- Role: inner face of the left panel of a drone's inverted-V tail.
- Datum: leading edge and the skin's lower end. Panel: 748 mm long, chord 204 mm, 20 mm thick, symmetrical.
- The outer skin meets it along the nose and at the trailing edge.
- Foot and top block each enter the panel by 12 mm. Between them seven ribs stand 41 to 713 mm up, at most 122 apart.
- Rudder surface: hinge 144 mm back, from 46 to 708 mm up. It needs 2 mm free at each end, and the skin must end 4.3 mm ahead of the hinge.
- Servo: enters through this face, centred 98 back and 74.5 up, behind a cover with four screws on 52 x 49 mm.
- Load: about 80 N of air load square to the panel.
- Outdoors, to 70 °C; 150 a year.

Ribs and a spar inside the panel take the 80 N, so the skin only has to hold its shape across about 120 mm. I form it from ASA, 0.8 mm thick. It weighs about 95 g, which matters this far behind the balance point.

The parting lies in the panel's middle plane, so half the elliptic nose and the flat behind it draw from a hollow tool in one pull. The tool shapes the outside, the face that the air sees.

The router then cuts the bay for the moving surface: 666 mm long, 2 mm more than the surface at each end, with 1.6 mm corner radii. The skin stays whole to the trailing edge only at the panel's two ends.

The servo's way in is 54 x 41 mm, smaller than its cover, so a rim remains for the four screw holes of 2.7 mm. The skin is painted white against the sun.

The model, in CadQuery:

```python
"""Left inner tail skin.

x runs forward from the leading edge. The skin's lower end lies at y = -24 and its upper end at y = -772; its outside faces -z.
"""

import math
import cadquery as cq

SKIN, TAIL_SKIN = 0.7, 0.8
TAIL_ROOM = TAIL_SKIN + 0.2  # skin and glue line
SEAM = 0.08  # half the glue line between two half shells
CLEAR = {2.2: 2.5, 2.9: 3.2, 3: 3.4, 4: 4.5, 5: 5.5, 6: 6.6}  # clearance holes
RUDDER_V, RUDDER = 70, dict(length=662, chord=60, lip=4.3)
END_GAP = 2
PUSHROD = 56
SERVO_T = 15
SERVO_BAY, SERVO_MID, SERVO_SCREWS = (61, 56), (-9.5, 28.5), (52, 49)
TAIL_CHORD, TAIL_HALF, TAIL_NOSE, TAIL_EDGE = 204, 10, 52, 0.85
TAIL_SKIN_RUN = (24, 772)

_reach = ((TAIL_CHORD - TAIL_NOSE) / TAIL_NOSE, TAIL_EDGE / TAIL_HALF)
TAIL_RUNOUT = math.asin(1 / math.hypot(*_reach)) - math.atan2(_reach[1], _reach[0])  # where the flat leaves the ellipse
TAIL_WEDGE = math.atan(TAIL_HALF / TAIL_NOSE * math.tan(TAIL_RUNOUT))


def tail_face(inset=0):
    """Half the tail's section: points round the elliptic nose, and the far end of the flat behind it."""
    points = []
    for k in range(21):
        t = (math.pi / 2 + TAIL_RUNOUT) * k / 20
        nx, ny = TAIL_HALF * math.cos(t), TAIL_NOSE * math.sin(t)
        shift = inset / math.hypot(nx, ny)
        points.append((TAIL_NOSE * (math.cos(t) - 1) - nx * shift, TAIL_HALF * math.sin(t) - ny * shift))
    return points, (-TAIL_CHORD, TAIL_EDGE - inset / math.cos(TAIL_WEDGE))


def tail_body(inset=0, past=0):
    """The whole panel, on both sides of its chord plane."""
    nose, end = tail_face(inset)
    points = [(x, -y) for x, y in nose[:0:-1]] + nose
    return (
        cq.Workplane("XZ", origin=(0, past - TAIL_SKIN_RUN[0], 0))
        .spline(points, parameters=list(range(len(points))))
        .lineTo(*end)
        .lineTo(end[0], -end[1])
        .close()
        .extrude(TAIL_SKIN_RUN[1] - TAIL_SKIN_RUN[0] + 2 * past)
    )


# The bay of a control surface, in plan.
hinge_x = RUDDER["chord"] - TAIL_CHORD
cutout_length = RUDDER["length"] + 2 * END_GAP
surface_cutout = (
    cq.Workplane("XY", origin=(hinge_x - 120, -RUDDER_V + END_GAP - cutout_length, -40))
    .box(120 + RUDDER["lip"] * math.cos(TAIL_WEDGE), cutout_length, 80, centered=False)
    .edges("|Z")
    .fillet(1.6)
)

# The servo's way in and its cover's screw holes, cut square to the chord plane.
_under = (TAIL_EDGE + RUDDER["chord"] * math.tan(TAIL_WEDGE)) * math.cos(TAIL_WEDGE)
_lift = SERVO_T / 2 + TAIL_ROOM - _under
bay_x = math.sqrt(PUSHROD ** 2 - _lift ** 2) + SERVO_MID[0]
bay_z = _lift - SERVO_T / 2 - SKIN / 2  # the underside of the servo's frame
bay = (
    hinge_x + bay_x * math.cos(TAIL_WEDGE) + bay_z * math.sin(TAIL_WEDGE),
    -RUDDER_V - SERVO_MID[1],
    -20,
)
servo_opening = (
    cq.Workplane("XY", origin=bay)
    .box(SERVO_BAY[0] - 7, 41, 21.5, centered=(True, True, False))
    .edges("|Z")
    .fillet(2)
)
screw_holes = (
    cq.Workplane("XY", origin=bay)
    .rect(SERVO_SCREWS[0] * math.cos(TAIL_WEDGE), SERVO_SCREWS[1], forConstruction=True)
    .vertices()
    .circle(CLEAR[2.2] / 2 + 0.1)
    .extrude(21.5)
)

upper_half = cq.Workplane("XY", origin=(0, 0, -SEAM)).box(1000, 2000, 40, centered=(True, True, False))

result = (
    tail_body()
    .cut(upper_half)
    .cut(tail_body(TAIL_SKIN, 1))
    .cut(surface_cutout)
    .cut(servo_opening)
    .cut(screw_holes)
)
```
